The job is to close the rear of a toy robot's frame and carry its battery holder, 56 g with cells. Heights are from the table, x from the centre line; the piece has y = 27 to 30 to itself.

- Base, z = 0 to 3, with slots 6.3 × 3.3 at x = ±13.
- Uprights: tenons 3 wide, 10.7 high at x = ±12.9, z = 45.5.
- Motor support: tenon 16 wide, 3 high at z = 39.2.
- Top plate: tenon 10.7 wide, 3 high at z = 81, slit for a 2.2 mm screw from behind.
- Battery holder, 32.4 wide, against the rear face from z = 9.5 to 73.5, with 2.4 mm holes at x = 0, z = 22.5 and 54.5.
- The gearbox is only 0.75 mm ahead of the front face.
- Two 1.2 mm leads must pass to the rear, close to the base.
- Legs move outside x = ±32.
- 20,000 a year.

With 3 mm between frame and holder, this is a plate of 3 mm plywood, laser-cut with all its mortises 0.3 mm over their tenons.

It is 36 mm wide. That covers the holder and leaves 3.45 mm of wood outside the uprights' mortises. The top is at z = 86, which leaves 3.35 mm above the upper mortise. Two 6 mm tenons stand in the base.

The holder is bolted with M2 countersunk screws from the inner face. An ordinary head at the upper hole would hit the gearbox 0.75 mm away, so both holes are drilled and countersunk to 4.4 mm in a jig, and the heads lie 0.2 mm below the surface.

A notch 16 mm wide and 7 high between the tenons lets the leads through. It is open at the bottom, so the leads are laid in and need not be threaded through with their connector.

CAD program (FreeCAD, mm):

```python
"""Back plate, drawn flat: Y is the height from the table, and Z runs from the rear face at 0 to the inner face at 3."""

import FreeCAD as App
import Part
from FreeCAD import Vector

PLY = 3
PLAY = 0.3  # a mortise over its tenon
MORTISE = 11
TENON_L = PLY - 0.2  # short of the base's underside, so that the ends stay clear of the table
LEAD_IN = 0.4
FOOT_SCREW = (2, 12)
CHEST_Z, MOUTH_Z = 45.5, 81
SHAFT_Z = 66.5
GEARBOX_FOOT = 25.8
UPRIGHT_IN = 11.4
UPRIGHT_X = UPRIGHT_IN + PLY / 2
PLATE_R = 3
SCREW_HOLE, HEAD_SUNK = 2.2, 0.2  # countersunk heads stay clear of the gearbox
COUNTERSINK = 2 * (FOOT_SCREW[0] + HEAD_SUNK)
BACK_W, BACK_TOP = 36, 86
BACK_TENON, BACK_TENON_X = 6, 13
NOTCH_W, NOTCH_H = 16, 7  # way for the leads
CRADLE_Z = SHAFT_Z - GEARBOX_FOOT - PLY
CRADLE_TENON = 16
ARM_Z = CRADLE_Z + PLY / 2
HOLDER_Z = 9.5
HOLDER_HOLE_ZS = (13, 45)
SIDES = (-1, 1)


def tenon(width, length=TENON_L):
    """A tenon that stands on the origin and points along +Y, with lead-in corners."""
    x = width / 2
    outline = Part.makePolygon([
        Vector(-x, 0, 0),
        Vector(x, 0, 0),
        Vector(x, length - LEAD_IN, 0),
        Vector(x - LEAD_IN, length, 0),
        Vector(-x + LEAD_IN, length, 0),
        Vector(-x, length - LEAD_IN, 0),
        Vector(-x, 0, 0),
    ])
    return Part.Face(outline).extrude(Vector(0, 0, PLY))


def mortise(x, y, width, height):
    """A cutter through the plate, centred on (x, y)."""
    return Part.makeBox(width, height, PLY, Vector(x - width / 2, y - height / 2, 0))


# carries the battery holder
plate = Part.makeBox(BACK_W, BACK_TOP - PLY, PLY, Vector(-BACK_W / 2, PLY, 0))
top_corners = [
    e for e in plate.Edges
    if e.CenterOfMass.y > BACK_TOP - 0.01 and abs(e.CenterOfMass.z - PLY / 2) < 0.01
]
plate = plate.makeFillet(PLATE_R, top_corners)

tenons = []
for side in SIDES:
    foot = tenon(BACK_TENON)
    foot.rotate(Vector(0, 0, 0), Vector(0, 0, 1), 180)
    foot.translate(Vector(side * BACK_TENON_X, PLY, 0))
    tenons.append(foot)
plate = plate.fuse(tenons).removeSplitter()

cutters = [Part.makeBox(NOTCH_W, NOTCH_H, PLY, Vector(-NOTCH_W / 2, PLY, 0))]
cutters.append(mortise(0, MOUTH_Z, MORTISE, PLY + PLAY))
for side in SIDES:
    cutters.append(mortise(side * UPRIGHT_X, CHEST_Z, PLY + PLAY, MORTISE))
cutters.append(mortise(0, ARM_Z, CRADLE_TENON + PLAY, PLY + PLAY))

sink_depth = (COUNTERSINK - SCREW_HOLE) / 2  # a 90 degree countersink
for z in HOLDER_HOLE_ZS:  # for the holder's M2 screws
    y = HOLDER_Z + z
    cutters.append(Part.makeCylinder(SCREW_HOLE / 2, PLY, Vector(0, y, 0)))
    cutters.append(Part.makeCone(SCREW_HOLE / 2, COUNTERSINK / 2, sink_depth, Vector(0, y, PLY - sink_depth)))

result = plate.cut(cutters).removeSplitter()
Part.show(result)
```
